A robot's electronics sit in a sealed bay in its cast frame. Cables plug in from outside through an opening in the bay's floor. Your part closes that opening from inside the bay and carries the sockets.

**Interfaces, from the opening's centre**
- Opening 106 × 64 mm, corner radius 10, in a milled seat of 140 × 98 mm.
- M5 threads at (±60, ±39) mm.
- A soft gasket lies between, held to 2 mm by steel rings at the screws.

**Sockets**
- One for the cabinet: M20 thread, hexagon 31 mm across its corners.
- Four for the motors: M16 thread, hexagon 22 mm across its corners.
- The hexagons lie in the opening, with their nuts inside the bay. Plugs are screwed on by hand.

The side toward the opening may get wet. One per robot, 800 robots a year.

Five sockets have to fit in a 106 × 64 mm opening and still leave room for fingers. The four small ones stand in a square of 32 mm pitch at one end, at x = −36 and −4, y = ±16. That leaves 10 mm between their hexagons. The large one sits alone at x = 33 on the centre line. Every hexagon stays at least 4 mm inside the opening.

The plate is flat, 134 × 92 mm, and overlaps the opening by 14 mm all round for the gasket. It stays within the milled seat.

I laser-cut it from 3 mm S235: all its features are plain holes, so one cut finishes the shape. The socket holes are 20.4 and 16.4 mm, for threads of 20 and 16 mm, and the nuts clamp the sheet. Four 5.5 mm holes take the M5 screws. Powder coating protects the side that gets wet.

The part in FreeCAD (millimetres):

```python
"""Socket plate."""

import FreeCAD as App
import Part
from FreeCAD import Vector

CLEAR = {3: 3.4, 4: 4.5, 5: 5.5, 6: 6.6, 8: 9, 10: 11, 12: 13.5, 16: 17.5, 24: 25}
BAY_PLATE = dict(long=134, wide=92, thick=3, holes=(120, 78), cabinet=(33, 0), motors=[(-36, -16), (-36, 16), (-4, -16), (-4, 16)])


def shifted(point, by):
    return point[0] + by[0], point[1] + by[1]


def corners(long, wide, centre=(0, 0)):
    return [shifted(centre, (i * long / 2, j * wide / 2)) for i in (-1, 1) for j in (-1, 1)]


def plate(long, wide, thick, r, holes=()):
    """A flat piece with round corners; holes are (diameter, centres)."""
    flat = Part.makeBox(long, wide, thick, Vector(-long / 2, -wide / 2, 0))
    flat = flat.makeFillet(r, [e for e in flat.Edges if e.BoundBox.ZLength > thick / 2])
    for d, centres in holes:
        for x, y in centres:
            flat = flat.cut(Part.makeCylinder(d / 2, thick + 2, Vector(x, y, -1)))
    return flat


p = BAY_PLATE
panel = plate(p["long"], p["wide"], p["thick"], 8, [(CLEAR[5], corners(*p["holes"])), (20.4, [p["cabinet"]]), (16.4, p["motors"])])

result = panel
Part.show(result)
```
